- Joins the arms, the circuit boards and the camera pod of a racing quadcopter.
- Datum: hub centre, x aft, y right.
- Below: four arms, 4 mm thick and 19.5 mm wide, at 53° to the x axis, on a 1.5 mm plate. Outer M3 bolts pass at (±10.6, ±22.6).
- Board posts: knurled steel, pressed into 4.2 mm holes at (±15.25, ±15.25), with a 1.53 mm shank that must not stand out below.
- Pod: two bars across the plate at x = ±36.8, each 6 mm wide, with M3 screws from below at y = ±4. The pod's side plates stand beside them, from x = ±32.7 to ±41.3, outer faces 31 mm apart.
- Loads: 10 N up on each arm at 110 mm; 15 N forward from the battery on top of the pod, 54 mm above this plate.
- 3,000 a year.

The press-in posts set the thickness: their 1.53 mm shank disappears in 2 mm sheet. I use carbon-epoxy, routed, and listed as phenolic laminate, the shop's nearest grade.

The plan is a strip with a lobe over each arm. The strip is 83 x 31.4 mm, just enough to carry the pod's feet, which reach 41.3 mm out and 31 mm across. The lobes end 29 mm from the centre, square to the arms, and run into the strip with 8 mm radii.

The forward load on the pod lifts one bar by 15 x 54 / 73.6 = 11 N. That leaves room for four windows of 15 x 8 mm between posts and bars, which save about 1.4 g. Beside them the worst bending is 11 x 16 = 176 N mm on about 25 mm of remaining width, or 11 MPa. The window corners have 2.5 mm radii. A 10 mm hole opens the centre.

The model, in CadQuery:

```python
"""Upper hub plate."""

import math
import cadquery as cq

PLATE_T = 2
M3_HOLE = 3.2
ARM_ANGLE = 53
ARM_W = 19.5
BOLT_ALONG, BOLT_ACROSS = 24.4, 5.1
STACK = 30.5  # standard 30.5 x 30.5 M3 flight stack
HUB_REACH, HUB_LOBE_R, HUB_CROTCH_R, HUB_BLEND_R = 29, 4.5, 3, 8
DECK_L, DECK_W = 83, 31.4
WINDOW_X, WINDOW_Y, WINDOW_L, WINDOW_W, WINDOW_R = 25.5, 7, 15, 8, 2.5
HUB_HOLE = 10
STACK_POST_HOLE = 4.2  # for a PEM KFE-M3 broaching standoff
FOOT_X = 36.8
DECK_SCREW_Y = 4
QUADRANTS = [(1, 1), (-1, 1), (-1, -1), (1, -1)]


def turned(x, y, angle):
    c, s = math.cos(math.radians(angle)), math.sin(math.radians(angle))
    return x * c - y * s, x * s + y * c


def four(x, y):
    return [(sx * x, sy * y) for sx, sy in QUADRANTS]


def mirrored(corners):
    return [(-x, y, r) for x, y, r in reversed(corners)]


def all_round(quarter):
    """The whole outline from the corners of its first quadrant."""
    half = quarter + mirrored(quarter)
    return list(dict.fromkeys(half + [(-x, -y, r) for x, y, r in half]))


def outline_plate(corners, thickness):
    """A plate with its outline through corners (x, y, radius)."""
    body = cq.Workplane("XY").polyline([c[:2] for c in corners]).close().extrude(thickness)
    for x, y, radius in corners:
        if radius:
            corner = cq.selectors.NearestToPointSelector((x, y, thickness / 2))
            body = body.edges(corner).fillet(radius)
    return body


SIN, COS = math.sin(math.radians(ARM_ANGLE)), math.cos(math.radians(ARM_ANGLE))
STACK_HOLES = four(STACK / 2, STACK / 2)
BOLT_HOLES = four(*turned(BOLT_ALONG, BOLT_ACROSS, ARM_ANGLE))
SIDE_CROTCH = (0, ARM_W / 2 / COS, HUB_CROTCH_R)
HUB_LOBE = (*turned(HUB_REACH, ARM_W / 2, ARM_ANGLE), HUB_LOBE_R)
DECK_HOLES = four(FOOT_X, DECK_SCREW_Y)

end, edge = DECK_L / 2, DECK_W / 2
quarter = [(end, edge, 0), ((HUB_REACH - edge * SIN) / COS, edge, HUB_BLEND_R), HUB_LOBE, SIDE_CROTCH]
windows = (
    cq.Workplane("XY")
    .pushPoints(four(WINDOW_X, WINDOW_Y))
    .rect(WINDOW_L, WINDOW_W)
    .extrude(PLATE_T)
    .edges("|Z")
    .fillet(WINDOW_R)
)
plate = (
    outline_plate(all_round(quarter), PLATE_T)
    .cut(windows)
    .faces(">Z")
    .workplane(origin=(0, 0, 0))
    .hole(HUB_HOLE)
    .pushPoints(STACK_HOLES)
    .hole(STACK_POST_HOLE)
    .pushPoints(BOLT_HOLES + DECK_HOLES)
    .hole(M3_HOLE)
)

result = plate
```
